- What it does: meters oil through an orifice by hand setting, and shuts it fully.
- Datum: mouth of the valve seat; plus is toward the spanner.
- Seat: 118° cone, 3.5 mm wide at 0, narrowing to a 2.3 mm orifice that ends at -2.5, with a 3.5 mm hole beyond.
- Body: 9 mm stem bore from 0 to 18, with outlet holes up to 4; 17 mm bore from 19.5 to 32; M18 × 1 from 32 to 47.5; then a lock nut 5 mm high.
- Outward stop: 3 mm cross pin, lower edge at 29.3, inner edge 5.9 mm from the axis.
- Stem seal: O-ring 6.07 × 1.78 with a backup ring.
- Flow: 12 L/min at 100 bar when open, set over at least four turns.
- Load: 315 bar under the stem; up to 12 Nm by spanner.
- Output: 500 a year.

Metering and shutting are kept apart, so tightening never wedges the tip in its orifice. The tip tapers from 2.2 to 1.5 mm over 4.8 mm. In five turns it opens to 2.4 mm², enough for about 12.7 L/min at 100 bar. 12 L/min needs about 2.27 mm², which the orifice has where the tip is 1.55 mm thick: (2.2 − 1.55) ÷ (2.2 − 1.5) × 4.8 mm = 4.5 mm, or 4.5 turns. A tip that ends at 1 mm would pass about 18 L/min, but it would reach 12 L/min at about 2.6 turns, short of the four asked.

Behind the tip a 118° cone shuts on the seat. At 12 Nm the thread pushes with about 5.3 kN (friction 0.18 in thread and seat), and 5.3 kN ÷ 5.5 mm² = 960 MPa. Tip and cone are therefore induction-hardened and ground. The rest of the 42CrMo4 stays soft for the thread.

The stem is 8.92 mm, and its seal stays inside the bore and beyond the outlet holes over the whole travel. A 16.6 mm collar meets the pin after 5 mm, and the 11.6 mm waist above it clears the pin by 0.1 mm. A 10 mm hexagon takes the spanner.

The model, in build123d:

```python
"""Needle. z = 0 is the tip's end, 5.19 mm below the seat's mouth when shut; +z is toward the spanner."""

import math
from build123d import *

def taper(length, angle):
    """Change of diameter along a cone."""
    return 2 * length * math.tan(math.radians(angle))


GLAND_DEPTH = 1.4
GLAND_WIDTH = 2.4
BACKUP_WIDTH = 1.2
PLAY = 0.08


def gland(bore, z):
    """An O-ring groove from z upward, in a land that fits the bore."""
    land, root, width = bore - PLAY, bore - 2 * GLAND_DEPTH, GLAND_WIDTH + BACKUP_WIDTH
    return [(land, z), (root, z), (root, z + width), (land, z + width)]


def thread(d, pitch, z0, z1):
    """An outside thread, chamfered to its root at both ends."""
    c = round(0.6 * pitch, 1)
    return [(d - 2 * c, z0), (d, z0 + c), (d, z1 - c), (d - 2 * c, z1)]


ADJUST_D, FINE_PITCH, DRIVE_AF, DRIVE_BLANK, DRIVE_LENGTH = 18, 1, 10, 12, 6
WAIST_D = 11.6


def drive_end(z):
    return [(DRIVE_BLANK, z), (DRIVE_BLANK, z + DRIVE_LENGTH - 0.7), (DRIVE_AF - 0.4, z + DRIVE_LENGTH)]


SPOOL_BORE = 9
NEEDLE_THREAD_Z = (39, 65)
SHUT_ANGLE = 59
TIP_D, TIP_ROOT_D, TIP_LENGTH, STEM_D, NEEDLE_GLAND_Z = 1.5, 2.2, 4.8, SPOOL_BORE - PLAY, 13  # the tip gives 12 L/min at 4.5 turns
COLLAR_D, COLLAR_Z = 16.6, (26.5, 29.5)  # the outward stop
NEEDLE_OUT = [(TIP_D, 0), (TIP_ROOT_D, TIP_LENGTH), (STEM_D, TIP_LENGTH + (STEM_D - TIP_ROOT_D) / taper(1, SHUT_ANGLE)), *gland(SPOOL_BORE, NEEDLE_GLAND_Z),
              (STEM_D, COLLAR_Z[0]), (COLLAR_D, COLLAR_Z[0]), (COLLAR_D, COLLAR_Z[1]), (WAIST_D, COLLAR_Z[1]),
              (WAIST_D, NEEDLE_THREAD_Z[0]), *thread(ADJUST_D, FINE_PITCH, *NEEDLE_THREAD_Z), *drive_end(NEEDLE_THREAD_Z[1])]


def section(outside, inside=None):
    """The half section of a turned piece, to revolve about z."""
    inside = inside or [(0, outside[0][1]), (0, outside[-1][1])]
    with BuildSketch(Plane.XZ) as sketch:
        Polygon(*[(d / 2, z) for d, z in outside + inside[::-1]], align=None)
    return sketch.sketch


def hexagon_scrap(af, z):
    """What is cut away round a hexagon, from z upward."""
    with BuildSketch(Plane.XY.offset(z)) as sketch:
        Circle(af)
        RegularPolygon(af / 2, 6, major_radius=False, mode=Mode.SUBTRACT)
    return sketch.sketch


with BuildPart() as needle:
    revolve(section(NEEDLE_OUT))
    extrude(hexagon_scrap(DRIVE_AF, NEEDLE_THREAD_Z[1]), DRIVE_LENGTH, mode=Mode.SUBTRACT)

result = needle.part
```
